Where a prosthetic forearm meets the wrist, a gap is left between the round metal wrist housing and the thin outer shell. The part closes it, centres the shell's end and takes knocks there. Housing and shell share one axis. The housing is Ø41 and runs on 17 mm past the shell's end; 4.5 mm past that end it has four M3 threads, at −154°, −83°, 26° and 97°. The shell is Ø54 outside and Ø50 inside. Sweat and light rain reach the place, and sleeves slide over it. We need 25 a year.

All its faces are round about one axis, so it is turned and bored from acetal rod. Acetal takes knocks without denting, and sweat doesn't harm it.

The bore is 41.1 mm, a sliding fit on the housing. A Ø49.4 spigot enters the shell by 4 mm with 0.3 mm of play round it, and so centres the shell's end. The outer ring is Ø55, half a millimetre proud of the shell all round, so a knock meets the solid ring and not the shell's 2 mm edge. It is 11 mm long and leaves the last 6 mm of the housing free. Its outer corner is rounded to 1.8 mm for sleeves.

Four radial M3 screws hold it to the housing. The wall is 7 mm thick, which gives room to sink their heads.

The model, in build123d:

```python
"""Wrist collar."""

import math
from collections import namedtuple
from build123d import *

CUT = Mode.SUBTRACT
Bore = namedtuple("Bore", "kind d at along depth blind sink", defaults=(False, 0))  # kind: drill, ream or tap
PITCH = {1.6: 0.35, 2: 0.4, 2.5: 0.45, 3: 0.5, 4: 0.7, 5: 0.8, 6: 1, 10: 1}
EDGE = 0.3  # chamfer on turned edges


def polar(r, angle, z=0):
    return Vector(r * math.cos(math.radians(angle)), r * math.sin(math.radians(angle)), z)


def radial(kind, d, r, angle, z, depth, **more):
    return Bore(kind, d, polar(r, angle, z), polar(-1, angle), depth, **more)


FOREARM_END = 228
COLLAR_D, COLLAR_H, COLLAR_SCREW_Z = 55, 11, 232.5
COLLAR_SCREWS = (-83, -154, 97, 26)
WRIST_D = 41
COLLAR = [(WRIST_D + 0.1, -4), (49.4, -4, 0.6), (49.4, 0), (COLLAR_D, 0, 0.5), (COLLAR_D, COLLAR_H, -1.8), (WRIST_D + 0.1, COLLAR_H)]
COLLAR_HOLES = [radial("drill", 3.4, COLLAR_D / 2, a, COLLAR_SCREW_Z - FOREARM_END, 7.5, sink=6.2) for a in COLLAR_SCREWS]


def figure(points, plane=Plane.XY):
    """A face through (u, v) or (u, v, corner radius)."""
    spots, ends = [Vector(*p[:2]) for p in points], []
    for k, p in enumerate(spots):
        a, b = (spots[k - 1] - p).normalized(), (spots[(k + 1) % len(spots)] - p).normalized()
        r, half = points[k][2] if len(points[k]) > 2 else 0, math.radians(a.get_angle(b)) / 2
        leg = r / math.tan(half)
        ends.append((p + a * leg, p + (a + b).normalized() * (r / math.sin(half) - r), p + b * leg) if r else (p,))
    edges = []
    for here, there in zip(ends, ends[1:] + ends[:1]):
        if len(here) > 1:
            edges.append(Edge.make_three_point_arc(*here))
        if (there[0] - here[-1]).length > 1e-6:
            edges.append(Edge.make_line(here[-1], there[0]))
    return plane * Face(Wire(edges))


def half_section(outline):
    """The face that a turned outline revolves. Square outer corners are chamfered; a negative third figure is a radius."""
    spots, points = [Vector(p[0] / 2, p[1]) for p in outline], []
    for k, p in enumerate(spots):
        a, b = (spots[k - 1] - p).normalized(), (spots[(k + 1) % len(spots)] - p).normalized()
        size = outline[k][2] if len(outline[k]) > 2 else EDGE * (p.X > 0 and a.cross(b).Z < -0.99)
        points += [tuple(p + way * size)[:2] for way in (a, b)] if size > 0 else [(p.X, p.Y, -size)]
    return figure(points, Plane.XZ)


def pilot(bore):
    """Diameter and full depth of the drill that starts a hole."""
    if bore.kind == "tap":
        return round(bore.d - PITCH[bore.d], 2), bore.depth + 2 * PITCH[bore.d] * bore.blind
    if bore.kind == "ream":
        return round(bore.d - 0.2, 1), bore.depth + 0.6 * bore.blind
    return bore.d, bore.depth


def bores(table):
    """Cuts a table of holes into the piece being built."""
    for bore in table:
        (d, deep), r = pilot(bore), bore.d / 2
        mouth = [(bore.sink / 2 + 0.01, -0.01), (r, bore.sink / 2 - r)] if bore.sink else [(r, -0.01)]
        floor = [(d / 2, bore.depth), (d / 2, deep)] * (d < bore.d) + [(0, deep + 0.3 * d)] if bore.blind else [(0, bore.depth)]
        tool = Solid.revolve(figure([(0, -0.01), *mouth, (r, bore.depth), *floor], Plane.XZ), 360, Axis.Z)
        add(Plane(Vector(bore.at), z_dir=bore.along) * tool, mode=CUT)


outline = COLLAR
holes = COLLAR_HOLES

with BuildPart() as piece:
    revolve(half_section(outline), Axis.Z)
    bores(holes)

result = piece.part
```
